We need something to hang the battery low in a mobile robot. The pack is 181 x 77 x 167 mm high, weighs 3.8 kg, and has its long bottom edges rounded by 4 mm. It passes down through an opening of 183 x 87 mm in a 5 mm base plate and must rest with its underside 60 mm below the plate's top. The ends of the opening already stop the pack lengthwise.

Around the opening, on the same centre, the plate has four M5 threads at 141 mm (long way) by 111 mm, worked from above. Two hook-and-loop straps, 25 mm wide and 1.5 mm thick, go round pack and holder together, 35 mm either side of the middle. Allow for jolts of 3 g. The floor is 133 mm below the plate's top; keep 50 mm of that free. One a year.

The pack needs a floor, two sides and four feet on the plate. The plate stops it lengthwise, so the ends can stay open and all bends run parallel. One strip of 2 mm 5052, laser cut and bent, does it.

The walls stand 78 mm apart inside, 0.5 mm clear of the pack on each side. The inner bend radius is 2 mm, inside the pack's 4 mm edges. Outside, the tray is 82 mm wide, which leaves 2.5 mm a side in the opening for a 1.5 mm strap.

Four tabs, 39.5 mm wide, fold out onto the plate. Between them the walls stop 6 mm below the plate's top, so both straps pass through a gap 101 mm long.

At 3 g each tab carries 3.8 × 9.81 × 3 / 4 = 28 N, 14.5 mm out from the wall: 406 N mm on a 39.5 x 2 mm section is about 15 MPa, far below yield.

The part in CadQuery (millimetres):

```python
"""Battery tray. z = 0 is the ground under the robot, 133 below the plate's top; x runs the long way, from the middle of the opening."""

import cadquery as cq

BASE_Z, BASE_T = 128, 5  # underside and thickness of the base plate
BASE_TOP = BASE_Z + BASE_T
CLEAR = {3: 3.4, 4: 4.5, 5: 5.5, 6: 6.6, 8: 9}  # clearance holes
BATTERY_BOX = (181, 77, 167)
BATTERY_Z = 73
TRAY_T, TRAY_TAB, TRAY_LIP, TRAY_FIX = 2, 40, 66, (141, 111)
TRAY_HALF = BATTERY_BOX[1] / 2 + 0.5 + TRAY_T
TRAY_WALL_TOP = BASE_TOP - 6
FAR = 1000

floor, inner = BATTERY_Z - TRAY_T, TRAY_HALF - TRAY_T
tray = (
    cq.Workplane("YZ")
    .moveTo(0, floor)
    .lineTo(TRAY_HALF - 2 * TRAY_T, floor)
    .tangentArcPoint((TRAY_HALF, floor + 2 * TRAY_T), relative=False)
    .lineTo(TRAY_HALF, BASE_TOP - TRAY_T)
    .tangentArcPoint((TRAY_HALF + TRAY_T, BASE_TOP), relative=False)
    .lineTo(TRAY_LIP, BASE_TOP)
    .lineTo(TRAY_LIP, BASE_TOP + TRAY_T)
    .lineTo(inner + 2 * TRAY_T, BASE_TOP + TRAY_T)
    .tangentArcPoint((inner, BASE_TOP - TRAY_T), relative=False)
    .lineTo(inner, BATTERY_Z + TRAY_T)
    .tangentArcPoint((inner - TRAY_T, BATTERY_Z), relative=False)
    .lineTo(0, BATTERY_Z)
    .close()
    .extrude(BATTERY_BOX[0] / 2 - 0.5, both=True)
    .mirror("XZ", union=True)
)

# the straps pass between the four tabs
tray = tray.cut(
    cq.Workplane("XY", origin=(0, 0, TRAY_WALL_TOP)).box(
        BATTERY_BOX[0] - 2 * TRAY_TAB, FAR, FAR, centered=(True, True, False)
    )
)

tray = tray.cut(
    cq.Workplane("XY", origin=(0, 0, BASE_TOP))
    .rarray(*TRAY_FIX, 2, 2)
    .circle(CLEAR[5] / 2)
    .extrude(2 * TRAY_T, both=True)
)

result = tray
```
